On a robot vacuum's swinging wheel arm, a tubular sleeve holds the drive motor, and its open end needs a closure that also carries one of the arm's two pivots. The sleeve is of glass-filled nylon, 27.6 mm outside and 25.36 mm inside at its end face, narrowing inward by 0.6° a side; the motor's tail ends 4.2 mm inside that face, and three 1.3 mm leads come out side by side, 7.5 mm from the axis. A fixed wall with a 4.2 mm hole on the same axis stands 10.3 mm beyond the face, and a steel dowel of 4 × 10 mm is to turn in it. The pivot bears about 16 N across the pin while the arm swings 31°; two per robot make 600,000 a year.

The same nylon as the sleeve, PA6-GF30, lets the cap be welded on, and it holds a pressed pin stiffly.

- A spigot 2.4 mm long, about 0.04 mm clear all round, centres the cap in the sleeve and ends short of the motor's tail.
- The 27.6 mm flange, 1.6 mm thick, ends flush with the sleeve.
- A 7.6 mm boss reaches to 0.5 mm from the fixed wall, so that little of the dowel stands free.
- The dowel's hole is 3.96 mm wide, for a press fit, and 8.5 mm deep; it is blind.
- A 6 mm hole beside the boss passes the three leads near the pivot, where they move least.

At the boss' foot, 16 N on a lever of 9.6 mm gives 154 N mm / 40 mm³ = 4 MPa. All features draw along the axis, so the mould needs no slides.

CAD program (build123d, mm):

```python
"""Motor cap. z = 0 is the motor's front face; the sleeve's end face lies at z = -41, and the boss points to -z."""

from math import radians, tan
from build123d import *

WALL = 2
DRAFT = 0.6
LEAN = tan(radians(DRAFT))
SEAM = 0.04  # gap at a spigot that is welded; the ridge that melts is left off
MOTOR_370 = (24.4, 30.8)
ARM_X = 128
SLEEVE_L = 41
HOUSING_BOX = (74.7, 38.6)


def snug(d):
    """The moulded hole for a pressed dowel: one per cent under its size."""
    return d - int(d) / 100


def disc(d, *places):
    with BuildSketch() as s:
        with Locations(*(places or [(0, 0)])):
            Circle(d / 2)
    return s.sketch


def ring(outer, inner, *places):
    return disc(outer, *places) - disc(inner, *places)


def poly(*points):
    area = sum(p[0] * q[1] - q[0] * p[1] for p, q in zip(points, points[1:] + points[:1]))
    with BuildSketch() as s:
        Polygon(*(points if area > 0 else points[::-1]), align=None)
    return s.sketch


def prism(sketch, z0, z1, lean=None, on=Plane.XY):
    """The sketch extruded from z0 to z1. Deeper than 3 it narrows toward z1 by the draft, unless lean says otherwise."""
    lean = DRAFT * (abs(z1 - z0) > 3.01) if lean is None else lean
    solids = []
    for face in sketch.faces():
        solid = Solid.extrude(face.moved(Pos(0, 0, z0)), (0, 0, z1 - z0))
        if lean:
            solid = solid.draft([f for f in solid.faces() if abs(f.normal_at().Z) < 0.01], Plane((0, 0, z0), z_dir=(0, 0, z1 - z0)), lean)
        solids.append(solid.transform_shape(on.reverse_transform))
    return Part(solids)


def lathe(*profile, at=(0, 0)):
    """A profile (r, z) revolved about the upright axis through at."""
    with BuildPart() as p:
        revolve(Plane.XZ * poly(*profile), Axis.Z)
    return p.part.rotate(Axis.Z, 77).translate((*at, 0))


def pad(*args, **words):
    add(prism(*args, **words))


def hole(d, places, z0, z1, lead=0.0, on=Plane.XY):
    """Straight holes from z0 to z1, with a lead-in chamfer at z0."""
    way = 1 if z1 > z0 else -1
    mouth = [(d / 2 + lead, z0), (d / 2, z0 + way * lead)] if lead else [(d / 2, z0)]
    add([on.location * lathe((0, z0), *mouth, (d / 2, z1), (0, z1), at=p) for p in places], mode=Mode.SUBTRACT)


CAP_END = HOUSING_BOX[0] + WALL + 0.5 - ARM_X
CAP_HOLE = 7.5

bore = MOTOR_370[0] + 0.1 + 2 * LEAN * (SLEEVE_L - 1.2)
with BuildPart() as p:
    pad(disc(27.6), -SLEEVE_L, -SLEEVE_L - 1.6)
    pad(ring(bore - 2 * SEAM, bore - 2.6), -SLEEVE_L, -SLEEVE_L + 2.4)
    pad(disc(7.6), -SLEEVE_L - 1.6, CAP_END)
    hole(snug(4), [(0, 0)], CAP_END, CAP_END + 8.5, 0.3)
    hole(6, [(0, CAP_HOLE)], -SLEEVE_L, -SLEEVE_L - 1.6)

result = p.part
```
